Middle one of three concentric drive shafts in a robot's forearm. Datum: the rear face of its rear bearing; forward is positive.

- Outer shaft: bore 48. Between the two, bearings 40 × 52 × 7 start at 0 and 827; a seal for 42 lies from 8 to 15.
- Gear wheel behind the rear bearing: bore 38, 17 long, key 5 × 5 × 16.
- Inner shaft: 22 across. Its bearings, 17 × 26 × 5, start at −22 and 873; a 25 × 4 seal case lies ahead of the rear one.
- Front: a sliding socket, module 1, 36 teeth, 34.2 inside them, mouth at 850, floor at 882. The aluminium arm grows by up to 1 mm.
- 33 N m peak, 1,870 rpm.
- 100 a year.

The neighbours leave a ring between 22 and 48 for this shaft. It is a tube of 44 with a bore of 24: 2 mm clear outside, 1 mm inside. The body keeps the size of its 42CrMo4 bar, and only the seats are turned and ground.

Torque is no problem. At the neck of 33 behind the spline, 33 N m give 6 MPa. Whirling matters more on 827 mm between bearings, but the first critical speed is about 8,900 rpm.

At the rear, a keyed seat of 38 takes the wheel, with a circlip groove behind it. Then the steps rise to 40 for the bearing and 42 for the seal, so each part slides over the smaller ones. Both ends are bored to 26 for the inner bearings.

The front spline is hobbed, 16 long. The nose ends at 878, 4 short of the socket's floor, so the arm can grow or shrink freely.

The part in CadQuery (millimetres):

```python
"""A5 shaft, the middle one of the three. z runs forward; the brief's datum, the rear face of the rear bearing, is at z = -134."""

import math
import cadquery as cq

SLIP = 0.02  # the play of a keyed hub that is pushed on by hand
JOURNAL = 0.01  # the mean interference of a bearing's inner ring on its k5 journal
THIN_HOUSING = 0.004  # the mean interference of the inner bearings' outer rings in their K6 seats: both fits take 0.01 of their C3 clearance of 0.011 to 0.025
KEY = dict(w=5, long=16, sunk=3)  # DIN 6885 A 5 x 5 x 16
X0 = -156
STEPS = [(38 - SLIP, -152.85), (36, -151), (38 - SLIP, -133.5), (40 + JOURNAL, -127), (42, -116), (44, 693), (40 + JOURNAL, 700), (37.5, 701.85), (40 + JOURNAL, 704)]
KEYED = 2
BORE, INNER, INNER_SEAL = 24, (17, 26, 5), (19, 25, 4)
MODULE, TEETH = 1, 36
SPLINE = dict(neck=14, long=16, nose=10)
SHAFT_END_PLAY = 0.3  # of an inner shaft between its two bearings


def polar(r, angle):
    return r * math.cos(math.radians(angle)), r * math.sin(math.radians(angle))


def spur_outline(plane, module, teeth, backlash=0.08, addendum=1):
    """Involute teeth of 20 degrees, the first on +x; backlash and addendum are in modules."""
    pitch, angle = module * teeth / 2, math.radians(20)
    base, tip, root = pitch * math.cos(angle), pitch + addendum * module, pitch - 1.25 * module
    involute = lambda a: math.tan(a) - a
    half = lambda r: math.degrees((math.pi / 2 - backlash) / teeth + involute(angle) - involute(math.acos(min(base / r, 1))))
    low = base  # the involute starts above the root
    middle, foot = (low + tip) / 2, math.degrees(0.7 * (low - root) / root)
    bend = root + 0.32 * (low - root)
    outline = plane.moveTo(*polar(low, -half(low)))
    for k in range(teeth):
        mid = 360 * k / teeth
        start, end = mid + half(low), mid + 360 / teeth - half(low)
        outline = (
            outline.threePointArc(polar(middle, mid - half(middle)), polar(tip, mid - half(tip)))
            .lineTo(*polar(tip, mid + half(tip)))
            .threePointArc(polar(middle, mid + half(middle)), polar(low, start))
            .threePointArc(polar(bend, start + 0.29 * foot), polar(root, start + foot))
            .lineTo(*polar(root, end - foot))
            .threePointArc(polar(bend, end - 0.29 * foot), polar(low, end))
        )
    return outline.close()


def stepped(z0, steps, way):
    """The line (r, z) along steps (diameter, to z), with its outer corners broken 0.5; way is 1 outside, -1 in a bore."""
    line, radii = [], [d / 2 for d, _ in steps]
    for k, (d, z1) in enumerate(steps):
        r = d / 2
        for z, inward in ((z0, 1), (z1, -1)):
            broken = k - inward not in range(len(steps)) or way * (r - radii[k - inward]) > 0.9
            line += [(r - 0.5 * way, z), (r, z + 0.5 * inward)][::inward] if broken else [(r, z)]
        z0 = z1
    return line


# the spline and its necks
z0 = STEPS[-1][1] + SPLINE["neck"]
z1 = z0 + SPLINE["long"]
end = z1 + SPLINE["nose"]
tip = MODULE * (TEETH + 2)
neck = math.floor(tip - 4.5 * MODULE)

# the turned body
seat, wide = INNER[1] - THIN_HOUSING, INNER[2]
outside = [*STEPS, (neck, z0), (tip, z1), (neck, end)]
inside = [(seat, X0 + wide), (INNER_SEAL[1], X0 + wide + INNER_SEAL[2] + 1), (BORE, end - wide - SHAFT_END_PLAY), (seat, end)]
body = (
    cq.Workplane("XZ")
    .polyline(stepped(X0, outside, 1) + stepped(X0, inside, -1)[::-1])
    .close()
    .revolve(360, (0, 0), (0, 1))
)

# the gaps between the spline's teeth
teeth = spur_outline(cq.Workplane("XY", origin=(0, 0, z0 - 1)), MODULE, TEETH).extrude(z1 - z0 + 2)
gaps = cq.Workplane("XY", origin=(0, 0, z0)).circle(MODULE * (TEETH / 2 + 2)).extrude(z1 - z0).cut(teeth)

# the key seat on +x, in the middle of its step
key_d, key_z = STEPS[KEYED][0], (STEPS[KEYED - 1][1] + STEPS[KEYED][1]) / 2
key_seat = (
    cq.Workplane("YZ", origin=(round(key_d) / 2, 0, key_z))
    .slot2D(KEY["long"], KEY["w"], 90)
    .extrude(-KEY["sunk"])
)

result = body.cut(gaps).cut(key_seat)
```
